A serving robot's plastic skirt stands on a steel chassis plate and must be held down from below, with nothing showing outside. Design the flank anchor. The datum is the screw's axis at the chassis's top face, x toward the skirt's wall.

- The chassis is 4 mm thick with a 6.6 mm hole. An M6 x 16 screw comes up through it; on the skirt's rear half it is undone at each battery change.
- The skirt is 3 mm ABS. Its inside is about 13 mm from the axis at the bottom and leans outward to about 21 mm at its widest, 46 mm up.
- One anchor may have to take a whole 100 N knock from a chair.
- The skirt weighs about 4.5 kg and has eight anchors in all.
- 1,200 of this type a year.

A screw that is undone often would wear out a thread cut in plastic, so the block holds a brass M6 heat-set insert, 12.7 mm long. Its hole is 8 mm across and 15 mm deep, and the screw reaches 12 mm into it.

The block is ABS like the skirt, so it can be bonded to the wall. It is cut from 20 mm sheet, with the wall's curve in the cut profile; the insert's hole is then drilled in from the edge. The sheet leaves 6 mm of plastic on either side of the hole, and the profile leaves 5 mm behind it.

The curved face is 45 mm high and ends just below the skirt's widest line. It gives 45 × 20 = 900 mm² of bond, so a 100 N knock means 0.11 MPa on average. The screw holds the block at its foot, 22.5 mm below the middle of the bond, so a level pull can add 100 × 22.5 / (20 × 45² / 6) = 0.33 MPa at the lower edge. The sum, 0.44 MPa, is still little for a structural adhesive on ABS, which holds several MPa. Above the insert the back slopes toward the wall and ends in a strip 9 mm wide, because only the bond needs that height.

The model, in CadQuery:

```python
"""Skirt block A. y is up from the chassis's top face; the screw's axis is at x = 0, z = 10, in the middle of the sheet."""

import math
import cadquery as cq

WALL = 3
DRAFT = 2  # each half leans in from its seam
PAST = 1  # trimmed off each half at its seam
HEM_Z = 24
WAIST_Z = 944
SKIRT = [(0, 274, 258, 3.1), (HEM_Z, 285, 269, 3.1), (42, 291, 274, 3.1), (70, 292, 275, 3.1), (160, 277, 266, 3), (300, 247, 243, 2.9), (450, 215, 215, 2.85),
         (600, 182, 182, 2.7), (740, 149, 145, 2.6), (820, 126, 117, 2.5), (885, 109, 93, 2.4), (920, 104, 86, 2.4), (930, 104, 86, 2.4), (WAIST_Z, 104, 86, 2.4), (960, 104, 86, 2.4)]
BLOCK_A = (262, 88, 8)
BLOCK_T, BLOCK_H, BLOCK_BACK = 20, 45, 9
INSERT_HOLE = (8, 15)


def smooth(rows, between):
    """More rows, on curves that pass through the given ones and never overshoot them."""
    steps = [math.dist(a, b) for a, b in zip(rows, rows[1:])]
    rates = [[(v - u) / h for u, v in zip(a, b)] for a, b, h in zip(rows, rows[1:], steps)]
    slopes = [rates[0], *([2 * p * q / (p + q) if p * q > 0 else 0 for p, q in zip(a, b)] for a, b in zip(rates, rates[1:])), rates[-1]]
    out = []
    for k, h in enumerate(steps):
        count = math.ceil(h / between)
        for t in (i / count for i in range(count)):
            out.append([(1 + 2 * t) * (1 - t) ** 2 * a + t * (1 - t) ** 2 * h * p + t * t * (3 - 2 * t) * b + t * t * (t - 1) * h * q
                        for a, b, p, q in zip(rows[k], rows[k + 1], slopes[k], slopes[k + 1])])
    return out + [list(rows[-1])]


def arch(half, high, n, count):
    """Evenly spaced points (across, up) on half a superellipse whose sides lean in by the draft."""
    lean = min(math.tan(math.radians(DRAFT)) * high, half / 4)
    turns = [math.pi * k / 400 for k in range(401)]
    rise = [abs(round(math.sin(t), 12)) ** (2 / n) for t in turns]
    fine = [cq.Vector((half - lean * r) * math.copysign(abs(math.cos(t)) ** (2 / n), math.cos(t)), high * r, 0) for t, r in zip(turns, rise)]
    run = [0]
    for a, b in zip(fine, fine[1:]):
        run.append(run[-1] + (b - a).Length)
    spots = []
    for s in (run[-1] * k / count for k in range(1, count)):
        i = max(i for i, r in enumerate(run) if r <= s)
        spots.append(fine[i] + (fine[i + 1] - fine[i]) * ((s - run[i]) / (run[i + 1] - run[i])))
    return [fine[0], *spots, fine[-1]]


def skin(heights, arches, inset):
    """Half a body, lofted through arches that lie at their heights, with the seam at y = 0. inset moves its skin inward."""
    net = [[cq.Vector(p.x, p.y, z) for p in points] for z, points in zip(heights, arches)]
    rows, columns, sections = len(net) - 1, len(net[0]) - 1, []
    for i, height in enumerate(heights):
        points = []
        for j, p in enumerate(net[i]):
            along = sum(((net[k + 1][j] - net[k][j]).normalized() for k in (i - 1, i) if 0 <= k < rows), cq.Vector())
            around = sum(((net[i][k + 1] - net[i][k]).normalized() for k in (j - 1, j) if 0 <= k < columns), cq.Vector())
            points.append(p - around.cross(along).normalized() * inset)
        if i in (0, rows):
            level = max((p.z for p in points), key=lambda z: abs(z - height))
            points = [cq.Vector(p.x, p.y, level) for p in points]
        points[0], points[-1] = (cq.Vector(p.x, 0, p.z) for p in (points[0], points[-1]))
        curve = cq.Edge.makeSpline(points, parameters=list(range(columns + 1)))
        sections.append(cq.Wire.assembleEdges([curve, cq.Edge.makeLine(points[-1], points[0])]))
    return cq.Solid.makeLoft(sections)


def fitted(body, plane, y, t, gap):
    """How far along x, at height y, a sheet t thick about plane can reach inside a body."""
    reaches = []
    for z in (-t / 2, t / 2):
        line = cq.Edge.makeLine(plane.toWorldCoords((0, y, z)), plane.toWorldCoords((100, y, z)))
        reaches.append(sum(edge.Length() for edge in line.intersect(body).Edges()))
    return min(reaches) - gap


def skirt_back(inset):
    """The back half of the skirt."""
    rows = smooth(SKIRT, 45)
    return skin([r[0] for r in rows], [arch(a, b + PAST, n, 20) for _, a, b, n in rows], inset).translate(cq.Vector(0, -PAST, 0))


CLIP_GAP = 0.1


def block_plane(block):
    """Upright through the screw of a back block, with x toward the wall and y up."""
    x, y, angle = block
    way = cq.Vector(math.cos(math.radians(angle)), math.sin(math.radians(angle)), 0)
    return cq.Plane(origin=(x, y, HEM_Z), xDir=way, normal=way.cross(cq.Vector(0, 0, 1)))


body = skirt_back(WALL)
plane = block_plane(BLOCK_A)
heights = [BLOCK_H * k / 5 for k in range(6)]
wall = [(fitted(body, plane, y, BLOCK_T, CLIP_GAP / 2), y) for y in heights]

insert_hole = cq.Workplane("XZ", origin=(0, 0, BLOCK_T / 2)).circle(INSERT_HOLE[0] / 2).extrude(-INSERT_HOLE[1])

result = (
    cq.Workplane("XY")
    .moveTo(*wall[0])
    .spline(wall[1:], includeCurrent=True)
    .lineTo(wall[-1][0] - BLOCK_BACK, BLOCK_H)
    .lineTo(-BLOCK_BACK, BLOCK_H / 2)
    .lineTo(-BLOCK_BACK, 0)
    .close()
    .extrude(BLOCK_T)
    .cut(insert_hole)
)
```
